- The hub on which a robot's wheel rocker swings, 3.5° each way, on a fixed shaft.
- Datum: inboard face of the rocker, a 10 mm steel plate with a Ø42.3 hole; the boss is welded into it.
- Shaft: Ø25, with a shoulder 42.75 inboard of the datum and an end washer 30.75 outboard.
- Bearings: two flanged bushes 25 x 32 x 20, one from each end; flange Ø39, 3.5 thick, included in the 20.
- The whole must float 0.5 endways between shoulder and washer.
- Load: 1.3 kN downward, up to double on a step or with the robot's load to one side, with some tilting from wheel and castor.
- Dry indoor use; 2,000 a year.

The shaft's shoulder and washer are 73.5 mm apart. Two bush flanges and the 0.5 mm float leave 66 mm for the boss. That length also spreads the bushes to about 53 mm between centres, which holds the rocker against tilting.

It is turned from S235 tube, which welds readily to the rocker. The outboard part is 42 across and passes through the plate. The inboard 39 mm are 48 across, so a 3 mm step lies flat on the plate and sets the boss square for welding.

Welding pulls a bore out of true, so the 32 mm bore is finished afterwards, square to the plate. The wall is still 5 mm at its thinnest. Chamfers of 0.5 at both mouths lead the bushes in. At 1.3 kN the bushes see only about 1.3 MPa.

The model, in build123d:

```python
"""Rocker boss. Z runs outboard from its inboard end; the rocker's inboard face, the brief's datum, lies at z = 39.
ROCKER_Y and BOSS_Y are measured from the robot's middle."""

from build123d import *

ROCKER_Y = 236
BOSS_Y = (197, 263)


def outline(*corners):
    """A face through corners (x, y) or (x, y, radius)."""
    with BuildSketch() as face:
        Polygon(*[c[:2] for c in corners], align=None)
        for c in corners:
            if len(c) > 2:
                fillet(face.vertices().sort_by_distance((c[0], c[1], 0))[0], c[2])
    return face.sketch


def half_section(profile):
    """The points (radius, z) of a turned profile given as (diameter, z) or (diameter, z, chamfer)."""
    corners, points = [Vector(p[0] / 2, p[1]) for p in profile], []
    for k, (p, corner) in enumerate(zip(profile, corners)):
        beside = [corners[k - 1], corners[(k + 1) % len(corners)]]
        points += [corner + (other - corner).normalized() * p[2] for other in beside] if len(p) > 2 else [corner]
    return [(round(p.X, 4), round(p.Y, 4)) for p in points]


def turn(profile, mode=Mode.ADD):
    revolve(Plane.XZ * outline(*half_section(profile)), Axis.Z, mode=mode)


BOSS_OD = 42
BOSS_L = BOSS_Y[1] - BOSS_Y[0]
BOSS_BORE, BOSS_COLLAR, BOSS_SEAT = 32, 48, ROCKER_Y - BOSS_Y[0]  # the collar lies on the rocker for welding
ROCKER_BOSS = [(BOSS_BORE, 0, 0.5), (BOSS_COLLAR, 0), (BOSS_COLLAR, BOSS_SEAT), (BOSS_OD, BOSS_SEAT), (BOSS_OD, BOSS_L, 0.5), (BOSS_BORE, BOSS_L, 0.5)]

with BuildPart() as boss:
    turn(ROCKER_BOSS)

result = boss.part
```
